A cargo box of 392 × 582 mm hangs by its four corner posts under a multicopter. This part runs along the bottom of a 392 mm side, between two posts, and holds up that edge of the floor. The posts are 3 mm angles with their outer faces on the box's outline; each offers an M5 hole 20 mm in from the corner and 20 mm above the box's underside. The 9 mm floor rests 3 mm above the underside and has an M5 hole at the middle of this side, 23 mm in from the outline. Similar members meet it at both corners, and the side wall starts 31 mm up. In a hard landing the floor presses on all four sides with 9.7 kN in total. Twenty a year.

The part needs a ledge for the floor and an upright face for the posts, which is what a stock angle is. I saw it from 30 × 30 × 3 mm 6061. The lower flange is the 3 mm under the floor, and the upright one ends 1 mm below the wall.

It lies inside the posts' flanges, so its back is 386 mm long. Both ends are mitred at 45°, so the ledges of neighbouring sides meet at the corner without overlapping and the floor lies flat all round.

One M5 at each end joins it to a post. If the eight screws of the four sides share the load evenly, each takes 1.2 kN, or 80 MPa of bearing in the 3 mm flange.

Bending is closer. I estimate 220 to 230 MPa at the hardest landing, against a yield of 240. It holds, but with little left, so the crew should look at this rail after any harder one.

CAD program (CadQuery, mm):

```python
"""Short rail, along x; y = 0 is its back, 3 mm inside the box's outline, and z = 0 is the box's underside."""

import cadquery as cq

CLEAR = {3: 3.4, 4: 4.5, 5: 5.5, 6: 6.6}  # ISO 273 medium holes
BOX_W = 392
ANGLE_W, ANGLE_T = 30, 3
BOX_SCREW_IN, RAIL_SCREW_Z = 20, 20


def angle_section():
    return (
        cq.Workplane("YZ")
        .polyline([(0, 0), (ANGLE_W, 0), (ANGLE_W, ANGLE_T), (ANGLE_T, ANGLE_T), (ANGLE_T, ANGLE_W), (0, ANGLE_W)])
        .close()
    )


side = BOX_W
floor_screws = (0,)

half = side / 2 - ANGLE_T

# Plan view of the rail, mitred at 45 degrees at both ends
mitred = (
    cq.Workplane("XY")
    .polyline([(-half, 0), (half, 0), (half - ANGLE_W, ANGLE_W), (-half + ANGLE_W, ANGLE_W)])
    .close()
    .extrude(ANGLE_W)
)
back_holes = (
    cq.Workplane("XZ")
    .pushPoints([(end * (side / 2 - BOX_SCREW_IN), RAIL_SCREW_Z) for end in (-1, 1)])
    .circle(CLEAR[5] / 2)
    .extrude(-ANGLE_T)
)
floor_holes = (
    cq.Workplane("XY")
    .pushPoints([(x, BOX_SCREW_IN) for x in floor_screws])
    .circle(CLEAR[5] / 2)
    .extrude(ANGLE_T)
)

rail = angle_section().extrude(half, both=True).intersect(mitred).cut(back_holes).cut(floor_holes)

result = rail
```
